Three pivots in a robot's levelling linkage need a pin each, 900 a year in all. The pin sits fast in an aluminium eye, bored 50 mm, 96 mm across and 50 mm wide, and carries the next piece on two tapered roller bearings of 50 mm bore. Counting from the eye's outer face, the eye ends at 50, a loose sleeve fills 50 to 62, and the inner rings lie at 62 to 77 and 83 to 98. A cap draws the last ring inward through a graded shim of about 0.46 mm on the pin's end, which sets the preload. A crash loads the bearings with 53 kN, centred at 80.

The bending is worst at the eye's inner face: 53 kN × 30 mm = 1.6 kN m, which is 130 MPa in a 50 mm shaft. Quenched and tempered 42CrMo4 bears that easily and takes a good ground surface.

A 60 mm head, 8 mm thick, stops the pin against the eye. The first 48 mm are ground to 50.05 mm. That press fit holds the pin from turning and stresses the aluminium to about 75 MPa at the bore. The rest is 50.01 mm, so the inner rings seat closely but still go on from the free end.

The pin ends at 97.54 mm, short of the last ring by the middle shim. Six M6 threads, 15 mm deep on a 38 mm circle, take the cap's screws. It is turned from bar, drilled and tapped, then ground last.

The part in build123d (millimetres):

```python
"""Link pin, along Z with its head down. z = 0 is midway between the two bearings, so the eye's outer face lies at z = -80."""

import math
from collections import namedtuple
from build123d import *

Holes = namedtuple("Holes", "places d depth tapped sink through fine", defaults=(False, 0, False, 0))
Bearing = namedtuple("Bearing", "bore outer width")


def polar(radius, angle):
    return Vector(radius * math.cos(math.radians(angle)), radius * math.sin(math.radians(angle)))


ALLOY_PRESS = 0.05
SHIM = 0.46  # the middle one of a graded set, chosen to give a bearing pair its preload
PITCH = {3: 0.5, 4: 0.7, 5: 0.8, 6: 1, 8: 1.25, 10: 1.5, 12: 1.75, 16: 2, 20: 2.5}
CLEAR = {3: 3.4, 4: 4.5, 5: 5.5, 6: 6.6, 8: 9, 10: 11, 12: 13.5, 16: 17.5, 20: 22}
SINK = {5: 10, 6: 11, 8: 15, 10: 18, 12: 20, 16: 26, 20: 40}
LINK_BEARING = Bearing(50, 72, 15)
EYE_WIDTH = 50
EYE_GAP = 5
SEAT_DEPTH = 22
CAP_CIRCLE = 38


def circle_of(diameter, count, z=0, start=0):
    return [Pos(polar(diameter / 2, start + 360 * k / count)) * Pos(0, 0, z) for k in range(count)]


def chamfered(profile):
    """The points of a half section (radius, z); a third number is the chamfer of that corner."""
    points = []
    for k, corner in enumerate(profile):
        here = Vector(corner[:2])
        if len(corner) == 2:
            points.append(here)
        else:
            points += [here + (Vector(other[:2]) - here).normalized() * corner[2] for other in (profile[k - 1], profile[(k + 1) % len(profile)])]
    return [(round(p.X, 4), round(p.Y, 4)) for p in points]


def turned(profile):
    return Solid.revolve(Face(Wire.make_polygon([(r, 0, z) for r, z in chamfered(profile)])), 360, Axis.Z)


def tapped(places, d, depth, through=False):
    return Holes(places, d, depth, True, 0, through)


def hole_shape(holes):
    """A tapped hole with its drill's run-out, or a clearance hole with its counterbore."""
    d, depth = holes.d, holes.depth
    if holes.tapped and not holes.through:
        core, floor = (d - PITCH[d]) / 2, -depth - 3 * PITCH[d]
        return turned([(0, floor - 0.6 * core), (core, floor), (core, -depth), (d / 2, -depth), (d / 2, 3), (0, 3)])
    r = d / 2 if holes.tapped else CLEAR[d] / 2
    mouth = [(r, -holes.sink), (SINK[d] / 2, -holes.sink), (SINK[d] / 2, 3)] if holes.sink else [(r, 3)]
    return turned([(0, -depth - 1), (r, -depth - 1), *mouth, (0, 3)])


def drilled(table):
    return [place * hole_shape(holes) for holes in table for place in holes.places]


def cap_spots(z=0):
    return circle_of(CAP_CIRCLE, 6, z, 30)


PIN_R = LINK_BEARING.bore / 2
CUP_Z = EYE_WIDTH / 2 - SEAT_DEPTH
CONE_Z = CUP_Z + LINK_BEARING.width
PIN_END = CONE_Z - SHIM
SNUG = 0.005  # k5 on the radius of a bearing's journal


def pin_section(grip):
    """A headed pin that is pressed through one piece and carries the bearings of the next."""
    head, tight = -EYE_WIDTH / 2 - EYE_GAP - grip, PIN_R + ALLOY_PRESS / 2
    return [(0, head - 8), (30, head - 8, 1), (30, head), (tight, head), (tight, head + EYE_WIDTH - 2), (PIN_R + SNUG, head + EYE_WIDTH - 1),
            (PIN_R + SNUG, PIN_END, 1), (0, PIN_END)]


LINK_PIN = pin_section(EYE_WIDTH)
PIN_HOLES = [tapped(cap_spots(PIN_END), 6, 15)]
section = LINK_PIN
holes = PIN_HOLES

with BuildPart() as piece:
    with BuildSketch(Plane.XZ):
        Polygon(*chamfered(section), align=None)
    revolve(axis=Axis.Z)
    if holes:
        add(drilled(holes), mode=Mode.SUBTRACT)

result = piece.part
```
